- This ring shows that a screw-capped media bottle has been opened. It must tear from the cap and then stay on the neck.
- Depths are from the bottle's rim.
- Cap: skirt ends at 12.8. Eight bridges, 45 degrees apart on a 21.3 mm circle, part at 13.1, where each is 0.5 mm square. Together they tear at about 58 N.
- Neck: 19.7 mm thread to pass over. Bead 22 mm across, coned on top from 16.2 to 17.2, flat underneath at 18.2. Collar of 20.4 mm below it.
- Shoulder: 22.8 deep at 24 mm diameter, falling outward at 33 degrees.
- Motion: pushed on through the bridges as the cap is screwed down. On opening, the cap's seal lets go at 1.7 mm of rise, and the bridges must have torn by then.
- Tooling: two opposed side slides at most.
- Gamma, -40 to +70 C; 500,000 a year.

The ring has to spring over a 22 mm bead once and never come back, so it needs flexible catches. It is injection moulded in medical PP in one shot with the cap, filling through the bridges. Its thick upper hoop may therefore sink slightly.

Six catches, 0.4 mm thick, slope in and up to a 20.8 mm circle. That clears the thread by 0.55 mm a side and grips 0.6 mm under the bead. The collar sits 0.2 mm behind the tips and stops them folding. They should go on at about 25 N and hold about 100 N, either side of the bridges' 58 N; both are estimates to be tested.

The tips hang 0.6 mm below the bead, which leaves 1.1 mm of rise for the bridges to tear in. The lower edge, at 21.7 mm, clears the shoulder by 1.1 mm.

A window above each catch lets the mould form it. The windows' sides flare by 62 degrees, so two slides draw all six.

The model, in build123d:

```python
"""Tamper ring."""

import math
from build123d import *

BEAD_D = 22
BEAD_UNDER = 18.2
DRAFT = 1
RING_D, RING_BORE, RING_TOP, RING_END, RING_R = 25.8, 24, 13.9, 21.7, 0.6
BRIDGES = 8
BRIDGE_ROOT = 1.3
TEAR = 13.1
BRIDGE_WAIST = 0.5  # eight equal waists tear at about 60 N, before the seal lets go
WINDOWS, WINDOW_TOP, WINDOW_SILL, SILL_W = 6, 15.8, 20.4, 0.6
WINDOW_APEX, WINDOW_FLARE = 9.2, 62  # the sides spread from this radius, so that two slides draw all six
CATCH_GRIP, CATCH_PLAY = 0.6, 0.6  # how far the catches reach under the bead, and lie below it
CATCH_LAND, CATCH_TIP, CATCH_ROOT = 0.3, 0.3, 20.7  # flaps 0.4 thick, which go over the bead at 25 N and hold 100 N
CATCH_TOP = BEAD_UNDER + CATCH_PLAY
CLEAR_D = BEAD_D - 2 * CATCH_GRIP  # one bore for skirt, upper hoop and catches, clear of the thread


def tan(angle):
    return math.tan(math.radians(angle))


def bridges(depth, width):
    """One half of every bridge, from its waist to its foot at this depth. They lie in opposite pairs along the slides' pull."""
    clear = CLEAR_D / 2
    with BuildPart() as halves:
        for k in range(-BRIDGES // 4, BRIDGES // 4 + 1):
            y = Vector(clear + BRIDGE_WAIST / 2, 0).rotate(Axis.Z, k * 360 / BRIDGES).Y
            between = 2 * math.sqrt(clear**2 - y**2) + BRIDGE_WAIST if abs(y) < clear else 0
            for z, size in ((-TEAR, BRIDGE_WAIST), (-depth, width)):
                with BuildSketch(Plane((0, y, z))):
                    RectangleRounded(between + size, size, size / 4)
            loft()
        Cylinder(clear, 2 * RING_END, mode=Mode.SUBTRACT)
    return halves.part


def in_windows(*section):
    """A section turned about the axis, and kept only in the six flared sectors between the ring's posts."""
    reach = RING_D / 2 - SILL_W - WINDOW_APEX
    side = reach * tan(WINDOW_FLARE)
    with BuildPart() as sectors:
        with BuildSketch(Plane.XZ):
            Polygon(*section, align=None)
        revolve()
        with BuildSketch():
            with PolarLocations(WINDOW_APEX, WINDOWS):
                Polygon((0, 0), (reach, -side), (2 * reach, 0), (reach, side), align=None)
        extrude(amount=-RING_END, mode=Mode.INTERSECT)
    return sectors.part


def catches():
    """Flaps that lean in and up from the lower hoop. The bead spreads them going on, and butts on their tips coming off."""
    tip, root = CLEAR_D / 2, RING_D / 2 - SILL_W
    return in_windows((tip, -CATCH_TOP), (tip, -CATCH_TOP - CATCH_TIP), (RING_BORE / 2, -CATCH_ROOT),
                      (root, -CATCH_ROOT), (root, -CATCH_TOP))


def windows():
    """The openings over the catches, from the sills up to the upper hoop."""
    tip, root, out = CLEAR_D / 2, RING_D / 2 - SILL_W, RING_D / 2 + SILL_W
    return in_windows((tip, -WINDOW_TOP), (tip, -CATCH_TOP), (tip + CATCH_LAND, -CATCH_TOP),
                      (root, -WINDOW_SILL), (out, -WINDOW_SILL - SILL_W / 2), (out, -WINDOW_TOP))


ring, bore, clear = RING_D / 2, RING_BORE / 2, CLEAR_D / 2
with BuildPart() as band:
    with BuildSketch(Plane.XZ) as hoop:
        Polygon((clear, -RING_TOP), (clear, -WINDOW_TOP), (bore - (RING_END - WINDOW_TOP) * tan(DRAFT), -WINDOW_TOP),
                (bore, -RING_END), (ring, -RING_END), (ring, -RING_TOP), align=None)
        fillet(hoop.vertices().group_by(Axis.X)[-1].sort_by(Axis.Y)[-1], RING_R)
    revolve()
    add(catches())
    add(windows(), mode=Mode.SUBTRACT)
    add(bridges(RING_TOP, BRIDGE_ROOT))

result = band.part
```
